Between the brush and the outer end of each pool robot roller there is bare tube, and two of these pieces side by side should cover it. Where a kerb or a hard landing flattens the brush, they carry the robot. Zero is the brush's end face. The tube ends at 17.3 mm and a fixed hub begins at 18. The tube is 53.7 mm across at zero and narrows by 0.6° a side; two opposite keys on it are 4.7 mm wide and 1.3 high. The brush is 91 mm across, and on a flat floor it alone should touch. Landing full of water puts 80 N on a roller, shared by two pieces. They must grip tile without marking it, and stay put in chlorinated water. 160,000 a year.

It should be tough, grippy and kind to tile, so I mould it in polyurethane, of a polyether grade, since water slowly breaks down the polyester ones. At this number the piece must also go on without screws or glue. Its bore is about 1.2 mm smaller than the tube beside the brush and 1.0 mm smaller at the outer piece's place, a stretch of some 2 %, and two slots in it fit the keys, which carry the torque.

The outside is 82 mm across, 4.5 mm less in radius than the brush. On a flat floor it hangs clear; once the fins give by more than that, it takes over.

Each piece is 8.5 mm long: a disc 5.5 thick and a collar of 3 mm, 60 mm across, that spaces it from its neighbour. Two fill 17 mm of the 17.3 available and leave 1 mm to the fixed hub. The rim's edges are rounded by 1.5 mm.

The model, in build123d:

```python
"""Disc. z runs outward along the roller's axis; the brush's end face, the brief's zero, lies at z = 114."""

import math
from build123d import *

WALL = 2.5
DRAFT, FINE_DRAFT = 1, 0.6
BRUSH_TO = 114
BRUSH_ROOT = 31
CORE_R = 28
KEY_WIDTH = 5
KEY_HEIGHT = 1.3
STRETCH = 0.6
DISC_R, DISC_T, DISC_PITCH = 41, 5.5, 8.5
PLUG_FROM = 3.5


def tan(a):
    return math.tan(math.radians(a))


def oblong(x0, x1, y0, y1, r=0):
    return [(x0, y0, r), (x1, y0, r), (x1, y1, r), (x0, y1, r)]


def outline(corners, inset=0, z=0):
    """A closed line through corners (x, y, radius), drawn in by inset."""
    points = [Vector(x, y, z) for x, y, _ in corners]
    sense = math.copysign(1, sum(a.cross(b).Z for a, b in zip(points, points[1:] + points[:1])))
    bends = []
    for k, p in enumerate(points):
        a, b = (p - points[k - 1]).normalized(), (points[(k + 1) % len(points)] - p).normalized()
        p += Vector(-a.Y - b.Y, a.X + b.X) * (sense * inset / (1 + a.dot(b)))
        turn = math.atan2(a.cross(b).Z, a.dot(b))
        r = corners[k][2] and max(corners[k][2] - inset * sense * math.copysign(1, turn), 0.3)
        t = r * math.tan(abs(turn) / 2)
        bends.append((p - a * t, p + (b - a).normalized() * r * (1 / math.cos(turn / 2) - 1), p + b * t) if r else (p,))
    edges = []
    for last, bend in zip(bends[-1:] + bends, bends):
        edges.append(Edge.make_line(last[-1], bend[0]))
        if len(bend) > 1:
            edges.append(Edge.make_three_point_arc(*bend))
    return Wire(edges)


def prism(corners, z0, z1, draft=DRAFT, inset=0, at=None):
    """A body from z0 to z1 that narrows toward z1; the outline holds at z0, or at the height at."""
    level = z0 if at is None else at
    slope = math.copysign(tan(draft), z1 - z0) * math.copysign(1, draft)
    return Solid.make_loft([outline(corners, inset + (z - level) * slope, z) for z in (z0, z1)], ruled=True)


def peg(x, y, d, z0, z1, draft=DRAFT):
    """A round boss or hole, d across at z1, that widens toward z0."""
    height, base = abs(z1 - z0), Plane((x, y, z0), (1, 0, 0), (0, 0, z1 - z0))
    return Solid.make_cone(d / 2 + height * tan(draft), d / 2, height, base) if draft else Solid.make_cylinder(d / 2, height, base)


def turned(corners):
    """A profile (radius, z) turned about z."""
    return Solid.revolve(Plane.XZ * Face(outline([(*c, 0)[:3] for c in corners])), 360, Axis.Z)


def core_radius(z):
    return CORE_R - (z - PLUG_FROM - WALL) * tan(FINE_DRAFT)


def core_skin(z0, z1, grow=0):
    """The core's outside with its two keys; a sleeve's bore is smaller by its stretch."""
    key = CORE_R + KEY_HEIGHT
    return peg(0, 0, 2 * (core_radius(z1) + grow), z0, z1, FINE_DRAFT) + prism(oblong(-key, key, -KEY_WIDTH / 2 - 1, KEY_WIDTH / 2 + 1), z0, z1, FINE_DRAFT, -max(grow, 0), PLUG_FROM + WALL)


with BuildPart() as disc:
    top = BRUSH_TO + DISC_PITCH
    add(turned([(20, BRUSH_TO), (BRUSH_ROOT - 1, BRUSH_TO), (BRUSH_ROOT - 0.9, top - DISC_T), (DISC_R, top - DISC_T, 1.5), (DISC_R - 0.1, top, 1.5), (20, top)]))
    add(core_skin(BRUSH_TO - 1, top + 1, -STRETCH), mode=Mode.SUBTRACT)

result = disc.part
```
